When a pallet truck's steered drive points straight ahead, an inductive switch with 5 mm range has to notice it. The switch is fixed: its face looks at the steering axis from 98 mm away, and its body spans 3 to 17 mm above the top of a round seat that turns with the drive. Eight M8 screws with 13 mm heads hold that seat on an 82.5 mm radius. Two of them sit 22.5° to either side of the line to the switch and can hold this target as well. The motor's square flange begins 65 mm from the axis. There is no load, only indoor dust and vibration; 200 a year.

The switch needs steel close to it at one angle. The screw heads pass it too, at 82.5 + 6.5 = 89 mm radius, which is 9 mm from its face and out of range. So the target must come much nearer than they do.

It is laser-cut from 2 mm mild steel, which inductive switches sense well, and bent once. A foot 84 mm long lies under two of the seat's screws through 9 mm holes, so no extra threads are needed. Its straight inner edge stays 1 mm off the motor's flange. The two screws keep it square: the play in their holes lets it turn by 0.9° at most, and the edge still clears the flange. From the foot's middle a 14 mm wide vane reaches out and turns up. Its outer face stands 96 mm from the axis, 2 mm from the switch. It rises 18 mm above the seat, enough to cover the height of the switch's body.

CAD program (FreeCAD, mm):

```python
"""Zero flag. Its vane passes the switch nearer than any screw head does.

z is the steering axis, from the floor up; the seat's top lies at MOTOR_Z = 334.5, and the switch toward -x, on a fixed plate whose top is PLATE_TOP.
"""

import math
import FreeCAD as App
import Part
from FreeCAD import Vector

CLEAR = {3: 3.4, 4: 4.5, 5: 5.5, 6: 6.6, 8: 9, 10: 11, 12: 13.5}
PLATE_TOP = 337.5
PLATE_T = 15
DECK_TOP = PLATE_TOP - PLATE_T
SLEW_H = 20
SLEW_STEP = 3
SLEW_INNER_PCD = 165
RING_TOP = DECK_TOP - SLEW_STEP - SLEW_H
FLAG_T = 2
SEAT_T = 15
MOTOR_W = 130
SEAT_Z = RING_TOP + SLEW_H
MOTOR_Z = SEAT_Z + SEAT_T
VANE_X = -96


def sin(degrees):
    return math.sin(math.radians(degrees))


def cos(degrees):
    return math.cos(math.radians(degrees))


def polar(r, angle, centre=(0, 0)):
    return centre[0] + r * cos(angle), centre[1] + r * sin(angle)


def circle_of(pcd, count, first=0.0):
    return [polar(pcd / 2, first + k * 360 / count) for k in range(count)]


def strip(x0, x1, z0, z1, thickness, r, y):
    """The section of a bent sheet: down along x0, round a bend of outer radius r, and along z0 to x1."""
    def at(u, v):
        return Vector(u, y, v)

    centre = (x0 + r, z0 + r)
    inner = r - thickness
    edges = [
        Part.LineSegment(at(x0, z1), at(x0, z0 + r)),
        Part.Arc(at(x0, z0 + r), at(*polar(r, 225, centre)), at(x0 + r, z0)),
        Part.LineSegment(at(x0 + r, z0), at(x1, z0)),
        Part.LineSegment(at(x1, z0), at(x1, z0 + thickness)),
        Part.LineSegment(at(x1, z0 + thickness), at(x0 + r, z0 + thickness)),
        Part.Arc(at(x0 + r, z0 + thickness), at(*polar(inner, 225, centre)), at(x0 + thickness, z0 + r)),
        Part.LineSegment(at(x0 + thickness, z0 + r), at(x0 + thickness, z1)),
        Part.LineSegment(at(x0 + thickness, z1), at(x0, z1)),
    ]
    return Part.Face(Part.Wire([e.toShape() for e in edges]))


def block(x0, x1, y0, y1, z0, z1, r=0):
    box = Part.makeBox(x1 - x0, y1 - y0, z1 - z0, Vector(x0, y0, z0))
    if not r:
        return box
    upright = [e for e in box.Edges if abs(e.CenterOfMass.z - (z0 + z1) / 2) < 1e-6]
    return box.makeFillet(r, upright)


def bosses(spots, d, start, end):
    return [Part.makeCylinder(d / 2, end - start, Vector(x, y, start)) for x, y in spots]


SLEW_INNER_SCREWS = circle_of(SLEW_INNER_PCD, 8, 22.5)
FLAG_SCREWS = SLEW_INNER_SCREWS[3:5]

flag = block(VANE_X + 10, -MOTOR_W / 2 - 1, -42, 42, MOTOR_Z, MOTOR_Z + FLAG_T, 3)
vane = strip(VANE_X, VANE_X + 10, MOTOR_Z, PLATE_TOP + 15, FLAG_T, 2 * FLAG_T, -7).extrude(Vector(0, 14, 0))
flag = flag.fuse(vane).removeSplitter()
for hole in bosses(FLAG_SCREWS, CLEAR[8], MOTOR_Z, PLATE_TOP):
    flag = flag.cut(hole)

result = flag
Part.show(result)
```
